- Soft lining of a cable clamp in a robot's base. It grips ten lines, so that the robot's turning of ±170° twists only the free length above.
- The clamp is 20 mm wide. Closed, its round bore measures 63 mm in the middle and 60 mm at both faces. Closing it should squeeze the sleeve by 2 mm across.
- Lines: three power cables of 16 mm and three of 10 mm; a signal and a brake cable of 8 mm each; two air hoses of 8 mm, at 6 bar, which must not be pinched shut.
- Greased cables, some oil, dripping water.
- 1,000 a year.

Ten round lines of three sizes can't be held by one band: the thin ones would slip while the thick ones were crushed. So each gets a hole of its own diameter, and the squeeze of 2 mm in 65 spreads over all of them. The hoses are held all round and keep their shape.

Nitrile rubber stands the grease and oil. Pressing it in a mould forms all the holes at once.

The lines are already drawn through the robot and plugged in when they are clamped, so they can't be threaded through ten closed holes. So after moulding the sleeve is slit with a knife, over its whole length of 20 mm, from the rim straight to each hole. The slits to the two middle holes pass just below the signal cable's hole on the left, and just below the thin power cable's on the right. Each line is pressed in sideways, the two middle ones first, and the closed clamp holds the slits shut. The knife takes no rubber away, so the program draws the sleeve whole.

The outside copies the clamp's bore, 2 mm larger: 65 mm in the middle, 62 mm at the faces. That barrel shape locks the sleeve endways.

The three thick cables sit toward the rim, at the top and at the lower left and right. Two thin power cables lie in the middle, and the other lines fill the gaps. The thinnest web between two holes is 2.5 mm.

The part in FreeCAD (millimetres):

```python
"""Base sleeve."""

import FreeCAD as App
import Part
from FreeCAD import Vector

CLAMP_T = 20
CLAMP_BORE = 63
CLAMP_CROWN = 1.5
CLAMP_SQUEEZE = 2


def crowned(d):
    rim = Part.makeCylinder(d / 2, 2, Vector(0, 0, -1))
    upper = Part.makeCone(d / 2, d / 2 - CLAMP_CROWN, CLAMP_T / 2 - 1, Vector(0, 0, 1))
    lower = Part.makeCone(d / 2 - CLAMP_CROWN, d / 2, CLAMP_T / 2 - 1, Vector(0, 0, -CLAMP_T / 2))
    return rim.multiFuse([upper, lower]).removeSplitter()


STRANDS = {
    "power 1": (16, 0, 16), "power 2": (16, 10.5, -12.5), "power 3": (16, -10.5, -12.5), "power 4": (10, 17, 1.5), "power 5": (10, -5.5, 0), "power 6": (10, 5.5, 0),
    "air 1": (8, -11, 8.5), "air 2": (8, 11, 8.5), "signal": (8, -18, 1), "brake": (8, 0, -19.5),
}
SPREAD = 1.25  # where a grommet or a clamp grips them the strands part, and each has a hole of its own

holes = [Part.makeCylinder(d / 2, 2 * CLAMP_T, Vector(SPREAD * u, SPREAD * v, -CLAMP_T)) for d, u, v in STRANDS.values()]

# After moulding it is slit with a knife from its rim to each hole; it is drawn whole
result = crowned(CLAMP_BORE + CLAMP_SQUEEZE).cut(holes)
Part.show(result)
```
